- Job: the outer skin of a six-rotor drone's hub, from its underside to the hatch rim. A metal frame inside carries all loads.
- Datum: hub centre, z up from the underside.
- Six arm sockets are pushed in radially at z = 64, every 60° from +x. What passes the skin is up to 40.7 mm across; a fairing 58 mm wide seats round each on the outside.
- The frame inside reaches radius 145 at z = 42 and 151 at z = 84. The hatch rim sits at z = 94, radius 156.6, with a lip 8 mm down inside.
- Two leg tubes, 20 mm across, run along x at y = ±118 with their axes at z = 0.
- Twelve M4 frame screws are driven from below at radii 112 and 136, every 60°. Posts 10 mm across pass at the four outer places on y = ±118.
- M3 studs pass the floor at (±40, -100), (±40, -20) and (±24, 90); a 16 mm connector at (0, -86); a 12 mm button at (70, -66).
- Rain and sun. 120 a year.

The skin only has to keep weather out, so it can be thin. At 120 a year an injection mould for a bowl 310 mm across would not pay. I form it by vacuum from PC-ABS sheet and end with a 1 mm wall.

Forming needs a shape that leaves its tool. The sides lean out by 3°, and a 45 mm radius joins them to the floor, so the sheet isn't drawn into a sharp corner. Two grooves of 10.5 mm radius let the leg tubes lie half sunk with 0.5 mm round them; their edges are blended with 4 mm.

The socket holes are 41.5 mm, so the sockets pass with 0.4 mm all round. Twelve 11 mm holes admit the screws and their driver, and pass the 10 mm posts. The free ones also drain the floor between the two grooves. They don't drain the troughs behind the grooves: inside, each groove is a ridge 10.5 mm high, and water would stand about 5 mm deep between it and the side. So each trough has a 5 mm drain hole of its own at its lowest point, at (0, 129) and (0, -129). The outer edges of the 11 mm holes and of the socket holes are broken by 0.3 mm.

CAD program (CadQuery, mm):

```python
"""Hub bowl. A skin that carries no load; the arm sockets pass through it."""

import math
import cadquery as cq

ARMS = 6
HUB_Z = 366
ARM_Z = 430
CLEAR = {2.2: 2.5, 2.5: 2.9, 2.9: 3.2, 3: 3.4, 4: 4.5}  # clearance holes


def sin(degrees):
    return math.sin(math.radians(degrees))


def cos(degrees):
    return math.cos(math.radians(degrees))


def tan(degrees):
    return math.tan(math.radians(degrees))


def round_about(circle, count, start=0):
    """Places spaced evenly on a circle of that diameter."""
    return [(circle / 2 * cos(start + 360 * k / count), circle / 2 * sin(start + 360 * k / count)) for k in range(count)]


def corners(width, depth, y=0):
    """The four corners of a hole pattern."""
    return [(i * width / 2, y + j * depth / 2) for j in (-1, 1) for i in (-1, 1)]


HUB_R, HUB_H, HUB_BILGE, HUB_LEAN, HUB_WALL = 155, 94, 45, 3, 1
AXIS_Z = ARM_Z - HUB_Z
STUB_D = 44
STUB_HOLE, BELLY_HOLE, BOWL_DEBURR = 41.5, 11, 0.3  # twelve belly holes let the driver in, and air and water through
CROSS_Y, CROSS_GROOVE_R, GROOVE_BLEND = 118, 10.5, 4  # the cross tubes lie half sunk in the floor
DRAIN_D, DRAIN_SPOTS = 5, [(0, -129), (0, 129)]  # at the bottom of the troughs behind the grooves, which the belly holes don't drain
GIMBAL_Y, PAYLOAD_SQUARE = -60, 80  # payload face: four M3 on an 80 square
PAYLOAD_PORT = (0, -86)
PAYLOAD_PORT_D = 16
BUTTON_AT = (70, -66)
BUTTON_D = 12
PAYLOAD_SPOTS = corners(PAYLOAD_SQUARE, PAYLOAD_SQUARE, GIMBAL_Y)
FRAME_R = (112, CROSS_Y / sin(360 / ARMS))  # four of the outer screws come up through the cross tubes
FRAME_SPOTS = [spot for r in FRAME_R for spot in round_about(2 * r, ARMS)]
TRAY_SPOTS = [(-24, 90), (24, 90)]
POST_SPOTS = PAYLOAD_SPOTS + TRAY_SPOTS
FLOOR_HOLES = [(BELLY_HOLE, FRAME_SPOTS), (CLEAR[3], POST_SPOTS), (PAYLOAD_PORT_D + 0.2, [PAYLOAD_PORT]), (BUTTON_D + 0.2, [BUTTON_AT]), (DRAIN_D, DRAIN_SPOTS)]
CROSS_PLANE = cq.Plane(origin=(0, 0, 0), xDir=(0, 0, -1), normal=(1, 0, 0))
HUB_PLANE = cq.Plane(
    origin=(0, 0, 0),
    xDir=(cos(180 / ARMS), sin(180 / ARMS), 0),
    normal=(sin(180 / ARMS), -cos(180 / ARMS), 0),
)


def hub_radius(z):
    return HUB_R + (z - AXIS_Z) * tan(HUB_LEAN)


def bowl_skin(inset=0, height=HUB_H):
    """The bowl as a solid, that far inside its skin."""
    corner = hub_radius(inset) - inset
    setback = (HUB_BILGE - inset) * tan((90 - HUB_LEAN) / 2)  # from the corner to where the bilge starts
    grooves = (
        cq.Workplane(CROSS_PLANE)
        .pushPoints([(0, -CROSS_Y), (0, CROSS_Y)])
        .circle(CROSS_GROOVE_R + inset)
        .extrude(HUB_R, both=True)
    )
    return (
        cq.Workplane(HUB_PLANE)
        .moveTo(0, inset)
        .lineTo(corner - setback, inset)
        .tangentArcPoint((corner + setback * sin(HUB_LEAN), inset + setback * cos(HUB_LEAN)), relative=False)
        .lineTo(hub_radius(height) - inset, height)
        .lineTo(0, height)
        .close()
        .revolve(360, (0, 0, 0), (0, 1, 0))
        .cut(grooves)
        .faces("%CYLINDER")
        .edges()
        .fillet(GROOVE_BLEND - inset)
    )


def floor_drill(hole, spots):
    """Cutters for holes of that diameter through the floor."""
    return cq.Workplane("XY").pushPoints(spots).circle(hole / 2).extrude(HUB_H, both=True)


stub = cq.Solid.makeCylinder(STUB_HOLE / 2, STUB_D, cq.Vector(-STUB_D / 2, 0, 0), cq.Vector(1, 0, 0))
stubs = (
    cq.Workplane("XY", origin=(0, 0, AXIS_Z))
    .polarArray(HUB_R, 0, 360, ARMS)
    .eachpoint(lambda loc: stub.moved(loc), useLocalCoordinates=True)
)

skin = bowl_skin()
bowl = skin.cut(bowl_skin(HUB_WALL)).cut(stubs)
for hole, spots in FLOOR_HOLES:
    bowl = bowl.cut(floor_drill(hole, spots))

outside = skin.shells().val()
openings = cq.Compound.makeCompound(stubs.vals() + floor_drill(BELLY_HOLE, FRAME_SPOTS).vals())


def is_outer_rim(edge):
    """Whether the edge is where a stub hole or belly hole meets the outside."""
    middle = cq.Vertex.makeVertex(*edge.positionAt(0.5).toTuple())
    return middle.distance(outside) < 0.01 and middle.distance(openings) < 0.01


bowl = bowl.edges().filter(is_outer_rim).chamfer(BOWL_DEBURR)

result = bowl
```
